- Upright side of a small inspection ROV, which stands on it and is lifted by it. Sizes in mm; y from amidships, z from the ground.
- Inside: a 12 mm deck, 430 long, centred at z 224, with M5 at y ±38 and ±160; a 10 mm floor, 280 long, centred at z 53, with M5 at y 0 and ±126; a lamp's M5 at y 178, z 84.
- Outside: a 10 mm guard centred at z 220. Two ribs 26 wide at y ±70 reach 9.5 into the plate; M5 from inside at y ±184 and ±212.
- Outside: thruster feet at y ±120, z 243.5, four M3 on a 15 square, 50 N acting 50 off the face. On starboard, a sounder's four M4, 16 by 12, at z 241.
- Thrusters inboard at y ±150, z 162 draw water through.
- Cables to the outside thrusters and the sounder pass through the plate, tied to it at y 0 and ±50, near z 193.
- Gloved hands lift 15.6 kg by both sides.
- Sea water. Room: 550 long, 350 high. 200 a year.

The plate must join everything, stand in sea water and add no weight there. HDPE sheet just floats and can't corrode. At 200 a year I rout it, with no tool to buy.

It is 12 mm thick, 462 long and 327 high. Grooves 2 mm deep carry deck and floor, so the screws don't work in shear. They are 12.5 and 10.5 wide, because sheet runs over its nominal thickness. Mortises take the guard's ribs.

Thruster heads sink 5 mm into the inner face. The guard's sink 6.5, which still hides them under the groove's floor, where the deck's edge passes.

A slot of 180 by 50 takes a gloved hand. One of 26 would let the plate be 303 high, but would be 24 too low: lifting guides ask for 38 even for bare hands, and gloves need about 50. So the slot's top is at z 304 and the plate's at 327, still within the 350 of room. The bar above it is 23 high; half the weight, 77 N, bends it to under 2 MPa. A large window from z 78 to 197 feeds the inner thrusters.

The plate is alike fore and aft and carries both lamp and sounder holes, so one piece serves either side.

CAD program (build123d, mm):

```python
"""Side plate. Alike at both ends, so that one piece serves port and starboard. Drawn flat: x runs fore and aft from amidships, y is the height above the ground, and the inner face is on top."""

from build123d import *

CLEARANCE = {2: 2.4, 3: 3.4, 4: 4.5, 5: 5.5, 6: 6.6}
CAP_HEAD = {2: (3.8, 1.5), 3: (5.5, 2.5), 4: (7, 3), 5: (8.5, 4)}  # ISO 4762: head, key
WASHER_D = {3: 9, 5: 15}
TIE_HOLE_D = 5.5
SIDE_T = 12
DADO_DEPTH, JOINT_PLAY, ROUTER_R, MORTISE_R = 2, 0.5, 5, 3.5  # decks, floor and wings, of ISO 14632 sheet, are housed in the side plates
SIDE_L, SIDE_H, SIDE_CROWN, SIDE_R = 462, 327, 15, 58
FOOT_L, KNEE_Z = 336, 95
HAND_SLOT_L, HAND_SLOT_H, HAND_SLOT_Z = 180, 50, 279  # high enough for a gloved hand
WINDOW_TOP, WINDOW_BOTTOM, WINDOW_L, WINDOW_SILL_L, WINDOW_KNEE_Z = 197, 78, 364, 250, 125
LOW_SLOT_L, LOW_SLOT_H, LOW_SLOT_Y, LOW_SLOT_Z = 110, 22, 82, 28
SIDE_TIE_Y, SIDE_TIE_Z = 50, 206
WING_Z = 215
WING_T = 10
WING_WINDOW_L = 114
WING_SCREW_Y, WING_SINK = (184, 212), 6.5
TENON_W = 26
TENON_Y = (WING_WINDOW_L + TENON_W) / 2
DECK_Z = 218
DECK_T = 12
DECK_L = 430
DECK_SCREW_Y = (38, 160)
HEAVE_SINK = 5
SOUNDER_SINK = 5
FLOOR_Z, FLOOR_T, FLOOR_L = 48, 10, 280
FLOOR_SCREW_Y = (-126, 0, 126)
HEAVE_Y, HEAVE_Z = 120, 263
FOOT_Z = -19.5
FOOT_PITCH = 15
LAMP_Y = 178
LAMP_Z = 84
SOUNDER_SCREW_Z = 241
SOUNDER_HOLES = (16, 12)
DOWN = (Align.CENTER, Align.CENTER, Align.MAX)
BOTH = (-1, 1)


def corners(w, h, x=0, y=0):
    return [(x + i * w / 2, y + j * h / 2) for i in BOTH for j in BOTH]


def on_level(points, z):
    return [Pos(x, y, z) for x, y in points]


def mirrored(half):
    return half + [(-p[0], *p[1:]) for p in reversed(half) if p[0]]


def outline(points):
    """A polygon; a third number rounds that corner."""
    with BuildSketch() as sketch:
        with BuildLine():
            Polyline(*[p[:2] for p in points], close=True)
        make_face()
        for x, y, r in (p for p in points if len(p) == 3):
            fillet(sketch.vertices().sort_by_distance((x, y, 0))[0], r)
    return sketch.sketch


def crowned(lower, height, crown, r):
    """The mirrored lower corners, closed by an arched top that falls by crown toward corners of radius r."""
    end = lower[-1][0]
    with BuildSketch() as sketch:
        with BuildLine():
            Polyline((end, height - crown), *[p[:2] for p in reversed(lower)], *[(-p[0], p[1]) for p in lower], (-end, height - crown))
            ThreePointArc((-end, height - crown), (0, height), (end, height - crown))
        make_face()
        for x, y, radius in (p for p in mirrored([*lower, (end, height - crown, r)]) if len(p) == 3):
            fillet(sketch.vertices().sort_by_distance((x, y, 0))[0], radius)
    return sketch.sketch


def drill(places, d, depth):
    with Locations(*places):
        Cylinder(d / 2, depth, align=DOWN, mode=Mode.SUBTRACT)


def sink_d(m):
    return WASHER_D.get(m, CAP_HEAD[m][0]) + 1


def counterbore(places, m, sink, depth):
    drill(places, CLEARANCE[m], depth)
    drill(places, sink_d(m), sink)


SIDE_DECK_HOLES = [(j * y, DECK_Z + DECK_T / 2) for j in BOTH for y in DECK_SCREW_Y]
SIDE_FLOOR_HOLES = [(y, FLOOR_Z + FLOOR_T / 2) for y in FLOOR_SCREW_Y]
SIDE_LAMP_HOLES = [(j * LAMP_Y, LAMP_Z) for j in BOTH]
SIDE_WING_HOLES = [(j * y, WING_Z + WING_T / 2) for j in BOTH for y in WING_SCREW_Y]
SIDE_THRUSTER_HOLES = [p for j in BOTH for p in corners(FOOT_PITCH, FOOT_PITCH, j * HEAVE_Y, HEAVE_Z + FOOT_Z)]
SIDE_SOUNDER_HOLES = corners(*SOUNDER_HOLES, 0, SOUNDER_SCREW_Z)
SIDE_TIE_HOLES = [(j * SIDE_TIE_Y, SIDE_TIE_Z) for j in (-1, 0, 1)]
SIDE_DADOS = [(DECK_Z + DECK_T / 2, DECK_L, DECK_T + JOINT_PLAY), (FLOOR_Z + FLOOR_T / 2, FLOOR_L, FLOOR_T + JOINT_PLAY)]  # height, straight length, width

with BuildPart() as plate:
    with BuildSketch():
        add(crowned([(FOOT_L / 2, 0, 12), (SIDE_L / 2, KNEE_Z, 100)], SIDE_H, SIDE_CROWN, SIDE_R))
        add(outline(mirrored([(WINDOW_SILL_L / 2, WINDOW_BOTTOM, 30), (WINDOW_L / 2, WINDOW_KNEE_Z, 30), (WINDOW_L / 2, WINDOW_TOP, 15)])), mode=Mode.SUBTRACT)
        with Locations((0, HAND_SLOT_Z)):
            SlotOverall(HAND_SLOT_L, HAND_SLOT_H, mode=Mode.SUBTRACT)
        with Locations(*[(j * LOW_SLOT_Y, LOW_SLOT_Z) for j in BOTH]):
            SlotOverall(LOW_SLOT_L, LOW_SLOT_H, mode=Mode.SUBTRACT)
        with Locations(*[(j * TENON_Y, WING_Z + WING_T / 2) for j in BOTH]):
            RectangleRounded(TENON_W + 2 * MORTISE_R, WING_T + JOINT_PLAY, MORTISE_R, mode=Mode.SUBTRACT)
    extrude(amount=SIDE_T)
    with BuildSketch(Plane.XY.offset(SIDE_T)):
        for z, length, width in SIDE_DADOS:
            with Locations((0, z)):
                RectangleRounded(length + 2 * ROUTER_R, width, ROUTER_R)
    extrude(amount=-DADO_DEPTH, mode=Mode.SUBTRACT)
    drill(on_level(SIDE_DECK_HOLES + SIDE_FLOOR_HOLES + SIDE_LAMP_HOLES, SIDE_T), CLEARANCE[5], SIDE_T)
    drill(on_level(SIDE_TIE_HOLES, SIDE_T), TIE_HOLE_D, SIDE_T)
    counterbore(on_level(SIDE_WING_HOLES, SIDE_T), 5, WING_SINK, SIDE_T)
    counterbore(on_level(SIDE_THRUSTER_HOLES, SIDE_T), 3, HEAVE_SINK, SIDE_T)
    counterbore(on_level(SIDE_SOUNDER_HOLES, SIDE_T), 4, SOUNDER_SINK, SIDE_T)

result = plate.part
```
